To drop its grip, a vacuum lifter opens a 56 mm vent under a steel box. We need the lever that holds the vent's disc shut and is pulled open by a cable.

Take the hinge as the origin, x toward the cable:
- Hinge pin 8 mm, in a block 54 mm wide; its axis is 18.5 mm from the lever's near face.
- Disc, held by an M6 screw, at x = -46, y = 0.
- Closing spring, 18 mm across and about 50 N, at x = 30, y = 26. A 12 mm peg, welded to the lever's near face afterwards, keeps it in place.
- Cable of 1.6 mm with an 8 mm nipple, at x = 50, y = 26. A hose is in the way on the centreline.
- Swing 18°. Up to 45 kPa pulls on the vent.
- 150 a year, dry hall.

A hinge with two bearings, and arms in one plane: a laser-cut blank with two folded ears gives both in one piece. I use 5 mm S355.

At 45 kPa the vent pulls 111 N on the 46 mm arm, or 5.1 N m. Across a 40 mm blade that is about 31 MPa, so it hardly flexes when the cable pulls the disc open.

The ears stand 55 mm apart inside, half a millimetre clear of the block on each side. They are bent at 7.5 mm inside radius, so the bend begins right at the blade's edge. The pin's holes are drilled after folding, which keeps them in line.

The blade runs out into an offset tail 24 mm wide that reaches spring and cable beside the hose. It widens only past the ears: the 5 mm radius in its corner starts 2 mm from them, and the tail's edge stands 7 mm off, so the fold stays free. At 18° the disc moves 14 mm, a quarter of the vent's diameter, which opens it fully.

The model, in build123d:

```python
"""Release lever. z = 0 is the blade's near face; the hinge's axis lies at x = 0, z = -18.5."""

from build123d import *

LEVER_T = 5
LEVER_W = 40
LEVER_SPAN = 55
EAR_W = 26
LEVER_BEND = (LEVER_SPAN - LEVER_W) / 2
HINGE_D = 8
HINGE_DROP = 18.5
EAR_R = 7
EAR_H = HINGE_DROP + EAR_R
VENT_Y = -2
RELEASE_Y = 44
RELEASE_ARM = RELEASE_Y - VENT_Y
RELEASE_SIDE = 26
RELEASE_WIRE_ARM = 50
LUG_W = 24


def release_blade():
    """About its hinge: the disc's arm, and the tail that reaches out beside the hose for spring and wire."""
    half, back, end, side = LEVER_W / 2, -RELEASE_ARM - 14, RELEASE_WIRE_ARM + 10, RELEASE_SIDE + LUG_W / 2
    with BuildSketch() as blade:
        Polygon((back, -half), (half + 4, -half), (end, side - LUG_W), (end, side), (half, side), (half, half), (back, half), align=None)
        fillet(blade.vertices(), 5)
        for at, d in (((-RELEASE_ARM, 0), 6.6), ((RELEASE_WIRE_ARM, RELEASE_SIDE), 5)):
            with Locations(at):
                Circle(d / 2, mode=Mode.SUBTRACT)
    return blade.sketch


blade = release_blade()

inner, low = LEVER_SPAN / 2, -EAR_H
with BuildPart() as part:
    extrude(blade, amount=LEVER_T)
    with BuildSketch(Plane.YZ) as ears:
        Polygon((-inner - LEVER_T, low), (-inner, low), (-inner, 0), (inner, 0), (inner, low), (inner + LEVER_T, low), (inner + LEVER_T, LEVER_T), (-inner - LEVER_T, LEVER_T), align=None)
        fillet(ears.vertices().group_by(Axis.Y)[1], LEVER_BEND)
        fillet(ears.vertices().group_by(Axis.Y)[-1], LEVER_BEND + LEVER_T)
    extrude(amount=EAR_W / 2, both=True)
    fillet(part.edges().filter_by(Axis.Y).group_by(Axis.Z)[0], EAR_R)
    with Locations(Plane((0, 0, -HINGE_DROP), z_dir=(0, 1, 0))):
        Hole(HINGE_D / 2 + 0.05)

result = part.part
```
